Two side plates of a robot's upper arm need holding at a fixed distance near the elbow, where the forearm swings between them.

- The inner faces are 54 mm apart; the plates are 3 mm thick.
- Datum: the elbow axis, with the arm upright. One spacer sits 17 mm ahead and 62 mm below, the other 18 mm behind and 113 mm below. Each plate has 3.4 mm holes there.
- With the forearm at its lowest working angle, its edge comes within 4.8 mm of the front spacer's centre.
- Sideways pushes on the tool load a spacer with about 25 N, in or out.
- Screws must be reachable from outside only.
- It is sprayed with disinfectant daily.
- 40 a year, both positions alike.

The forearm's edge decides the diameter. A 6 mm rod leaves 1.8 mm of clearance at the lowest angle; a 10 mm one would be struck.

Within 6 mm an M3 thread still has 1.5 mm of wall round it, so the rod is tapped M3, 8 mm deep, at each end and takes a screw through each plate from outside. With an 8 mm screw and a 3 mm plate, 5 mm of thread is engaged. The load is slight: 25 N on the 21 mm² left round the thread is about 1 MPa.

I turn it from bright stainless 316 bar, which is already at its final diameter. Only the ends are faced, to 54 mm, chamfered 0.3 mm and tapped. The length is the size to hold closely, because it sets the gap between the plates.

The daily spray decides the steel. 303 would be easier to turn, but the sulphur that makes it so also lets chlorine disinfectants pit it. 316 is low in sulphur, and its molybdenum helps it to resist them. It hardens as it is cut, so the M3 holes want a sharp tap and cutting oil; for 40 rods a year that is little trouble.

CAD program (build123d, mm):

```python
"""Boom spacer. The origin is the rod's own middle, not the elbow axis, and z runs across the arm from plate to plate."""

from build123d import *

BOOM_GAP = 54
SPACER_D = 6  # bright stainless 316 bar, left at the diameter it is sold in
SPACER_THREAD = (3, 8)  # size, depth
PITCH = {3: 0.5, 4: 0.7, 5: 0.8, 6: 1, 8: 1.25}
UP, DOWN = (0, 0, 1), (0, 0, -1)
HANGING = (Align.CENTER, Align.CENTER, Align.MAX)
CUT = Mode.SUBTRACT


def at(x, y, z, way=UP, x_dir=None):
    """A place whose z axis points along way."""
    return Location(Plane((x, y, z), x_dir=x_dir or ((0, 1, 0) if abs(way[0]) == 1 else (1, 0, 0)), z_dir=way))


def bore(d, depth, *places):
    """Holes into the open part, down each place's z axis."""
    with Locations(*places):
        Cylinder(d / 2, depth, align=HANGING, mode=CUT)


def tapped(d, depth, *places):
    """Blind threads, drilled three pitches deeper."""
    bore(d, depth, *places)
    bore(d - PITCH[d], depth + 3 * PITCH[d], *places)


def half_section(*points):
    """The (radius, z) outline that a round piece is revolved from."""
    with BuildSketch(Plane.XZ) as section:
        Polygon(*points, align=None)
    return section.sketch


def spacer(d, length, thread, depth):
    """A round spacer about z, tapped at both ends."""
    r, half = d / 2, length / 2
    with BuildPart() as rod:
        revolve(half_section((0, -half), (r - 0.3, -half), (r, 0.3 - half), (r, half - 0.3), (r - 0.3, half), (0, half)))
        tapped(thread, depth, at(0, 0, half), at(0, 0, -half, DOWN))
    return rod.part


result = spacer(SPACER_D, BOOM_GAP, *SPACER_THREAD)
```
